This part is the floor of a bench heater's well and passes heat into four loose aluminium blocks. Datum: middle of the blocks' seat, y to the rear, z up.

- Blocks: 148.4 × 190.4 mm together, 3.4 kg with full tubes, held by weight alone.
- Well wall: 1.21 mm aluminium, 151.5 × 194 mm inside, tacked on and sealed with silicone, which must stay below the seat.
- Underneath: a 300 W element, 110 × 150 mm, with M4 screws at (±35, ±45); spacers with M4 screws at (±64, ±82).
- In front of the well, through a 141 mm wide opening: an M4 earth screw; a 19.4 mm cut-out at (−50.5, −111.5, 0), M3 screws 12 mm either side; two thermostats at x = −2 and 48, M3 screws 14 mm either side. Their seat passes through y = −115.4, z = −3.2 and leans back 30° from vertical.
- Each thermostat passes on 0.6 N·m.
- 30 mL spilt in the well must stay there.
- 150 °C; 1,500 a year.

Only weight presses the blocks down, so a flat seat matters most. Cast aluminium tooling plate comes flat and stays flat when milled. It is laser-cut, then milled and tapped.

- **Thickness:** 9.53 mm carries heat sideways from the element to the seat's edge, 18 to 20 mm further out. It also takes eight M4 holes from below, drilled 8.1 mm deep. That leaves 1.4 mm above their full bore. The point of a 118° drill goes 1.0 mm deeper and leaves 0.4 mm, so no hole pierces the well's floor.
- **Rebate:** 3 mm deep round a 146.5 × 189 mm seat. It leaves 2.5 mm between seat and wall for silicone. In front it becomes a 4.8 mm groove, with 1.1 mm of room outside the wall.
- **Ledge:** 140 mm wide and in one piece with the seat, so the controls sense the plate itself while staying outside the well.
- **Bevel:** cut at the thermostats' angle. Each of their screws holds 600 / 28 = 21 N against the dial's torque.
- **Notch:** 10 mm wide, so the bevel's cutter runs out before the cut-out's seat.

The part in OpenSCAD (millimetres):

```openscad
// Heater plate. z = 0 is its underside; the brief's datum, the blocks' seat, lies at z = PLATE_T.

$fn = 96;

HEIGHT = 86;
BLOCK_H = 51;
BAY_W = 149.5;
BAY_L = 192;
KINK = [-178.5, 32.5];
LEAN = 30;
CORE_3 = 2.5;
CORE_4 = 3.3;
KNOB_RISE = 31;
LAMP_X = 23;
KNOB_PITCH = 50;
KNOB_X = [LAMP_X - KNOB_PITCH / 2, LAMP_X + KNOB_PITCH / 2];
PLATE_T = 9.53;
REBATE = 3;
GROOVE_W = 4.8;
SEAL_W = 2.5;
PLATE_TOP = HEIGHT - BLOCK_H;
PLATE_Z = PLATE_TOP - PLATE_T;
BLIND_TAP = 7;
BLIND_DRILL = 8.1;
WALL_T = 1.21;
WALL_R = 1.5;
OVERHANG = 1;
PAN_W = BAY_W + 2 * OVERHANG;
PAN_L = BAY_L + 2 * OVERHANG;
SEAT_W = PAN_W - 2 * SEAL_W;
SEAT_L = PAN_L - 2 * SEAL_W;
WALL_X = PAN_W / 2 + WALL_T;
WALL_Y = PAN_L / 2 + WALL_T;
HEATER_SCREWS = [for (y = [-45, 45], x = [-35, 35]) [x, y]];
SPACERS = [for (y = [-82, 82], x = [-64, 64]) [x, y]];
LEDGE_W = 140;
LEDGE_Y = -122;
BEVEL_X = -21.5;
BEVEL_Y = -118.5;
NOTCH_W = 10;
NOTCH_Y = -112.5;
CUT_OUT_AT = [-50.5, -111.5];
CUT_OUT_SCREW_X = [-12, 12];
BOND_AT = [48, -107.5];
BEVEL_TAP = 7.2;
BEVEL_DRILL = 8.2;
THERMOSTAT_SCREW_X = [-14, 14];
EPS = 0.01;

module plate_outline() {
    half = LEDGE_W / 2;
    r = WALL_R + WALL_T;
    offset(r = r)
        square([2 * (WALL_X - r), 2 * (WALL_Y - r)], center = true);
    // ledge, with its outer and inner corners rounded
    offset(r = 1) offset(delta = -1)
        offset(r = -1) offset(delta = 1)
            polygon([
                [-half, 0], [-half, LEDGE_Y],
                [BEVEL_X - NOTCH_W, LEDGE_Y], [BEVEL_X - NOTCH_W, NOTCH_Y],
                [BEVEL_X, NOTCH_Y], [BEVEL_X, BEVEL_Y],
                [half, BEVEL_Y], [half, 0]
            ]);
}

// Puts children on the bevel, with z outward.
module on_bevel() {
    translate([0, KINK[0], KINK[1] - PLATE_Z])
        rotate([90 - LEAN, 0, 0])
            translate([0, KNOB_RISE, -55])
                children();
}

// Blind thread with its core hole, down from z = 0.
module blind_thread(d, tap, core, drill) {
    translate([0, 0, -tap]) cylinder(d = d, h = tap + EPS);
    translate([0, 0, -drill]) cylinder(d = core, h = drill + EPS);
}

module through_hole(d) {
    translate([0, 0, -EPS]) cylinder(d = d, h = PLATE_T + 2 * EPS);
}

difference() {
    linear_extrude(PLATE_T) plate_outline();

    // rebate round the blocks' seat; across the ledge it is a groove
    translate([0, 0, PLATE_T - REBATE])
        linear_extrude(REBATE + EPS)
            difference() {
                square([SEAT_W + 2 * GROOVE_W, SEAT_L + 2 * GROOVE_W], center = true);
                square([SEAT_W, SEAT_L], center = true);
            }

    on_bevel() {
        translate([BEVEL_X - EPS, -1.5 * PLATE_T, 0])
            cube([LEDGE_W, 3 * PLATE_T, PLATE_T]);

        // thermostats' screws
        for (knob = KNOB_X, x = THERMOSTAT_SCREW_X)
            translate([knob + x, 0, 0])
                blind_thread(3, BEVEL_TAP, CORE_3, BEVEL_DRILL);
    }

    for (at = concat(SPACERS, HEATER_SCREWS))
        translate(at)
            rotate([180, 0, 0])
                blind_thread(4, BLIND_TAP, CORE_4, BLIND_DRILL);

    // threads through the ledge
    for (x = CUT_OUT_SCREW_X)
        translate([CUT_OUT_AT[0] + x, CUT_OUT_AT[1]]) through_hole(3);
    translate(BOND_AT) through_hole(4);
}
```
